- Closes the open front of a walking robot's hip block and carries the block's front pivot. 200 a year.
- Datum: the hip's roll axis, along y (back positive); x sideways, z up.
- Hip block: front face at y = -52. Its side walls span x = 48 to 56 on each side, up to z = 25, with M4 threads at x = ±52, z = -18 and 16, and 4 mm locating pins at x = ±52, z = -1, standing 5 mm proud. Between the walls its floor, from z = -32 to -24, comes forward to the same face.
- Pivot: a spherical plain bearing on the axis, centred at y = -62.5, with an inner ring of 17 bore and 14 width.
- The bearing sits in a fixed eye of 36 diameter, from y = -69 to -57.5. Above the eye its carrier's back face is at y = -62. The hip rocks 18 degrees in and 38 out.
- Behind, a drive's case reaches forward to y = -44.
- Load: up to 1.8 kN across the pivot. Indoor use, within reach of hands.

The pivot has to stand exactly on the roll axis, so I mill plate and journal as one piece of 7075 and let the two pins place it. A separate pin would add a fit.

The plate is 8 mm thick. The fixed eye reaches back past its front face, so I sink a recess of 40 diameter, 4.5 deep, which leaves 2 mm round the eye and behind it. A 3 mm boss at the back restores 6.5 mm of metal under the journal and still clears the drive by 5 and the block's floor by 1.

The recess floor is the bearing's shoulder. The journal is 17.01 in diameter, a light press, and 13.5 long, so it ends inside the ring. With 1.8 kN acting 7 mm out it bends at only 26 MPa.

Two pockets, 4 deep, lighten the back. The M4 heads are sunk. The piece is tumbled for its edges, then anodised with the journal and the pin holes masked: a film of 0.01 would double the journal's press and take half the pins' play.

The model, in build123d:

```python
"""Hip front. Closes the block. Its journal stands in a recess for the fixed eye, with a boss behind it, and carries the eye's bearing."""

import math
from dataclasses import dataclass
from build123d import *

CLEAR = {2.5: 2.9, 2.9: 3.4, 3: 3.4, 4: 4.5, 5: 5.5, 6: 6.6}  # ISO 273, medium
SINK = {2.5: 5.5, 2.9: 6.5, 3: 6.5, 4: 8, 5: 9.5, 6: 11}
LENGTHS = (4, 5, 6, 8, 10, 12, 14, 16, 18, 20, 22, 25, 30, 35, 40, 45, 50, 55, 60, 65)
TAPPING_LENGTHS = (6.5, 9.5, 13, 16)
LEAD_IN = 0.5
SNUG = 0.02
SEATED = 0.01
LOCATING_PINS = {3: 8, 4: 10}  # ISO 8734, diameter: length; each stands half in either piece
X, Y, Z = Vector(1, 0, 0), Vector(0, 1, 0), Vector(0, 0, 1)
WAYS = {"x": X, "y": Y, "z": Z}
CUT = Mode.SUBTRACT


def sin(degrees):
    return math.sin(math.radians(degrees))


def cos(degrees):
    return math.cos(math.radians(degrees))


def spot(axis, level, u=0, v=0):
    """The point at that level along an axis; u and v are its other two coordinates in the order x, y, z."""
    return Vector({"x": (level, u, v), "y": (u, level, v), "z": (u, v, level)}[axis])


def spots(axis, level, places):
    return tuple(spot(axis, level, *p) for p in places)


def grid(us, vs):
    return [(u, v) for u in us for v in vs]


def both(size):
    return (-size, size)


def facing(origin, out, across=None):
    """The place of a round unit: its z points along out, its x along across."""
    return Plane(Vector(origin), x_dir=across, z_dir=out).location


@dataclass(frozen=True)
class Bolts:
    """A set of screws. points lie on the joint face, way runs toward the heads, grip is the thickness clamped, reach the most thread engaged."""
    d: float
    points: tuple
    way: Vector
    grip: float
    reach: float = 0
    kind: str = "Cap screw"

    @property
    def length(self):
        return max(n for n in (TAPPING_LENGTHS if self.kind == "Tapping screw" else LENGTHS) if n <= self.grip + (self.reach or 2 * self.d) + 0.01)

    @property
    def name(self):
        return f"{self.kind} {'' if self.kind == 'Tapping screw' else 'M'}{self.d}x{self.length}"


@dataclass(frozen=True)
class Pins:
    """A round and a diamond locating pin. points lie on the joint face, way runs into the piece that they are pressed into."""
    d: float
    points: tuple
    way: Vector


BLOCK_HALF = 56
BLOCK_WALL = 8
BLOCK_FRONT = -52
BLOCK_BOTTOM = -32
BLOCK_FRONT_BOLTS = Bolts(4, spots("y", BLOCK_FRONT, grid(both(BLOCK_HALF - BLOCK_WALL / 2), (-18, 16))), -Y, 3.5)
BLOCK_FRONT_PINS = Pins(4, spots("y", BLOCK_FRONT, grid(both(BLOCK_HALF - BLOCK_WALL / 2), (-1,))), Y)  # they put the front journal on the roll axis
HIP_BEARING = (17, 30, 14, 10)
HIP_BEARING_Y, TONGUE_R, TONGUE_LIP = -62.5, 18, 1.5  # its centre, the fixed eye's radius, and the eye's lip ahead of the outer ring
TONGUE_FACE = HIP_BEARING_Y - HIP_BEARING[3] / 2 - TONGUE_LIP
HIP_SHOULDER = HIP_BEARING_Y + HIP_BEARING[2] / 2


def disc(d, *places):
    with BuildSketch() as s:
        with Locations(*(places or [(0, 0)])):
            Circle(d / 2)
    return s.sketch


def outline(*corners):
    """A polygon; a third number rounds that corner."""
    points = [Vector(c[0], c[1]) for c in corners]
    with BuildSketch() as s:
        with BuildLine():
            ends = []
            for c, here, before, after in zip(corners, points, points[-1:] + points, points[1:] + points):
                r, a, b = (*c, 0)[2], (before - here).normalized(), (after - here).normalized()
                half = a.get_angle(b) / 2
                back = r * cos(half) / sin(half)
                ends.append((here + a * back, here + b * back))
                if back > 1e-6:
                    ThreePointArc(ends[-1][0], here + (a + b).normalized() * (r / sin(half) - r), ends[-1][1])
            for (_, start), (end, _) in zip(ends, ends[1:] + ends):
                if (end - start).length > 1e-6:
                    Line(start, end)
        make_face()
    return s.sketch


def oblong(u0, u1, v0, v1, r=0):
    return outline((u0, v0, r), (u1, v0, r), (u1, v1, r), (u0, v1, r))


def mirrored(half):
    """The corners of a symmetric outline from those of its right half, bottom to top."""
    return [*half, *[(-c[0], *c[1:]) for c in reversed(half) if c[0]]]


def slab(sketch, axis, a, b, mode=Mode.ADD):
    """Extrudes a sketch along an axis from level a to level b."""
    plane = {"x": Plane.YZ.offset(a), "y": Plane.XZ.offset(-a), "z": Plane.XY.offset(a)}[axis]
    return extrude([face.moved(plane.location) for face in sketch.faces()], b - a, dir=WAYS[axis], mode=mode)


def pegs(points, way, d, start, end, mode=Mode.ADD):
    """Cylinders along way, from start to end as measured from each point."""
    with Locations(*[facing(Vector(p) + way * start, way) for p in points]):
        Cylinder(d / 2, end - start, align=(Align.CENTER, Align.CENTER, Align.MIN), mode=mode)


def holes(points, way, d, start, end):
    pegs(points, way, d, start, end, CUT)


def clearance(bolts, sink=0.0, under=0.0):
    """Clearance holes, counterbored from the heads' seat outward by sink."""
    holes(bolts.points, bolts.way, CLEAR[bolts.d], -under, bolts.grip)
    if sink:
        holes(bolts.points, bolts.way, SINK[bolts.d], bolts.grip, bolts.grip + sink)


def pin_holes(pins, through=0.0):
    """Reamed holes that go over locating pins."""
    holes(pins.points, -pins.way, pins.d + SNUG, 0, through or LOCATING_PINS[pins.d] / 2 + 1)


def journal(point, way, d, length):
    """A bearing's journal with its lead-in, from a shoulder at point outward along way."""
    pegs([point], way, d, 0, length - LEAD_IN)
    with Locations(facing(Vector(point) + way * (length - LEAD_IN), way)):
        Cone(d / 2, d / 2 - LEAD_IN, LEAD_IN, align=(Align.CENTER, Align.CENTER, Align.MIN))


face, recess = BLOCK_FRONT - BLOCK_WALL, 2 * TONGUE_R + 4
with BuildPart() as p:
    slab(outline(*mirrored([(BLOCK_HALF + 1, BLOCK_BOTTOM + 6, 2), (BLOCK_HALF + 4, -20, 3), (BLOCK_HALF + 4, -10, 3), (BLOCK_HALF + 1, -6, 6), (BLOCK_HALF + 1, 25, 3)])), "y", face, BLOCK_FRONT)
    slab(disc(recess), "y", face, HIP_SHOULDER, CUT)
    slab(disc(recess + 6), "y", BLOCK_FRONT, BLOCK_FRONT + 3)
    journal((0, HIP_SHOULDER, 0), -Y, HIP_BEARING[0] + SEATED, HIP_SHOULDER - TONGUE_FACE)
    for s in (1, -1):
        slab(oblong(s * 27, s * 45, -19, 17, 6), "y", BLOCK_FRONT - 4, BLOCK_FRONT, CUT)
    clearance(BLOCK_FRONT_BOLTS, BLOCK_WALL)
    pin_holes(BLOCK_FRONT_PINS)

result = p.part
```
